The back of our lounger is propped by a swinging frame that hangs from it and hooks over a fixed bar. Design that frame, without its toothed racks.

Measure from the pivot axis. The pivots are M6 bolts, centred 170 mm to each side of the middle. At each, two lugs stand 20.4 mm apart, with a 1.6 mm washer inside each. The frame must swing freely between them once painted.

A rack lies along each side, from 59 to 321 mm below the pivot, on the face toward the seat. It is held by 4 mm blind rivets at 121, 213 and 313 mm, which want holes of 4.1 to 4.2 mm after painting. The bar pushes on each rack with up to 462 N toward the pivot, 24.7 mm off the centre line of the member that carries the rack.

Both racks must engage together, and the user needs something to swing the frame by. 20,000 a year, outdoors.

Two legs that must move as one, with a handle between them, make a U. I bend it from one 6061 tube, 16 x 1.5 mm. Between lugs and washers 17.2 mm is free, so each leg has 0.6 mm of play on either side for the paint.

The off-centre push bends a leg with 462 x 24.7 = 11 N m. At a rivet hole that makes about 75 MPa with the compression, well within aged 6061-T6.

The bends have a 40 mm radius and start 338 mm from the pivot, 17 mm past the racks, so these sit on straight tube. The cross leg lies at 378 mm and serves as the handle. Each leg runs 11 mm past its pivot, which leaves room for a short end plug clear of the bolt.

Pivot holes are 6.6 mm. Rivet holes are drilled 4.3 mm through one wall only; an 80 micron coat brings them to 4.14. A 4 mm drain in the cross leg lets water out.

The part in FreeCAD (millimetres):

```python
"""Stay. The origin is on the pivot axis, midway between the legs; x runs down the legs and -z faces the seat."""

from math import cos, dist, radians, sin, tan
import FreeCAD as App
import Part
from FreeCAD import Vector

SIDES = (-1, 1)
PIVOT_HOLE = 6.6
DRAIN, DRAIN_TURN = 4, 45  # near the cross leg's lowest point in use, half way between its outer side and the side toward the seat
TUBE_Z = 316
ARCH_Y, ARM_Z, ARM_LENGTH = 927, 507, 552  # front corner of the arm, and its length to the rear one
ARM_FALL = 3.5
REAR_RAKE = 17
CROSSBAR_D = 25
RAIL_H = 26
SEAT_Z = 335
HINGE_Y = 1275
BACK_ANGLE = 48
STAY_D, STAY_BEND = 16, 40
STAY_WALL, STAY_HEEL = 1.5, 11  # the heel runs past the pivot
STAY_X, STAY_LENGTH = 170, 378  # it slants, as the rear crossbar serves as its catch rod
PIVOT_ALONG, PIVOT_BEHIND = 220, 16  # from the hinge, in the back
RACK_FLOOR = 12
NOTCHES = 5
PITCH = 46
NOTCH_IN_USE = 2
TAIL_RIVET_AT = 24  # behind the last notch and beyond the bar's run; it holds the last hook down on the tube
NOTCH_PLAY = 0.2
RIVET_AT = 16
RIVET_HOLE = 4.3  # 4.14 once coated, where ISO 15977 asks for 4.1 to 4.2


def polar(start, length, angle):
    return (start[0] + length * cos(radians(angle)), start[1] + length * sin(radians(angle)))


CROSSBAR_Z = SEAT_Z - RAIL_H - CROSSBAR_D / 2  # height of the axis of the rear crossbar, the fixed bar that the racks hook over
ARM_END = polar((ARCH_Y, ARM_Z), ARM_LENGTH, -ARM_FALL)
REAR_BAR_Y = ARM_END[0] + (ARM_END[1] - CROSSBAR_Z) * tan(radians(REAR_RAKE))
NOTCH_R = CROSSBAR_D / 2 + NOTCH_PLAY
NOTCH_HEIGHT = RACK_FLOOR + NOTCH_R
BAR = (REAR_BAR_Y - HINGE_Y, CROSSBAR_Z - TUBE_Z)
PIVOT = polar(polar((0, 0), PIVOT_ALONG, BACK_ANGLE), PIVOT_BEHIND, BACK_ANGLE - 90)
FIRST_NOTCH = ((dist(BAR, PIVOT) + NOTCH_PLAY) ** 2 - NOTCH_HEIGHT ** 2) ** 0.5 - NOTCH_IN_USE * PITCH
RAMP_RIVETS = [k * PITCH + RIVET_AT for k in range(0, NOTCHES - 1, 2)]  # in every second ramp, from the first notch
RACK_RIVETS = RAMP_RIVETS + [(NOTCHES - 1) * PITCH + TAIL_RIVET_AT]

bend_x, bend_y = STAY_LENGTH - STAY_BEND, STAY_X - STAY_BEND
STAY_PATH = Part.Wire([
    Part.makeLine(Vector(-STAY_HEEL, -STAY_X, 0), Vector(bend_x, -STAY_X, 0)),
    Part.makeCircle(STAY_BEND, Vector(bend_x, -bend_y, 0), Vector(0, 0, 1), -90, 0),
    Part.makeLine(Vector(STAY_LENGTH, -bend_y, 0), Vector(STAY_LENGTH, bend_y, 0)),
    Part.makeCircle(STAY_BEND, Vector(bend_x, bend_y, 0), Vector(0, 0, 1), 0, 90),
    Part.makeLine(Vector(bend_x, STAY_X, 0), Vector(-STAY_HEEL, STAY_X, 0)),
])


def sweep_circle(radius):
    profile = Part.Wire(Part.makeCircle(radius, Vector(-STAY_HEEL, -STAY_X, 0), Vector(1, 0, 0)))
    return STAY_PATH.makePipeShell([profile], True, False)


tube = sweep_circle(STAY_D / 2).cut(sweep_circle(STAY_D / 2 - STAY_WALL))
pivot_holes = Part.makeCylinder(
    PIVOT_HOLE / 2, 2 * (STAY_X + STAY_D), Vector(0, -STAY_X - STAY_D, 0), Vector(0, 1, 0)
)
rivet_holes = [
    Part.makeCylinder(RIVET_HOLE / 2, STAY_D, Vector(FIRST_NOTCH + x, s * STAY_X, 0), Vector(0, 0, -1))
    for x in RACK_RIVETS
    for s in SIDES
]
# the drain starts on the tube's centre line and points out of the tube
drain = Part.makeCylinder(
    DRAIN / 2,
    STAY_D,
    Vector(STAY_LENGTH, 0, 0),
    Vector(cos(radians(DRAIN_TURN)), 0, -sin(radians(DRAIN_TURN))),
)

result = tube.cut([pivot_holes, *rivet_holes, drain])
Part.show(result)
```
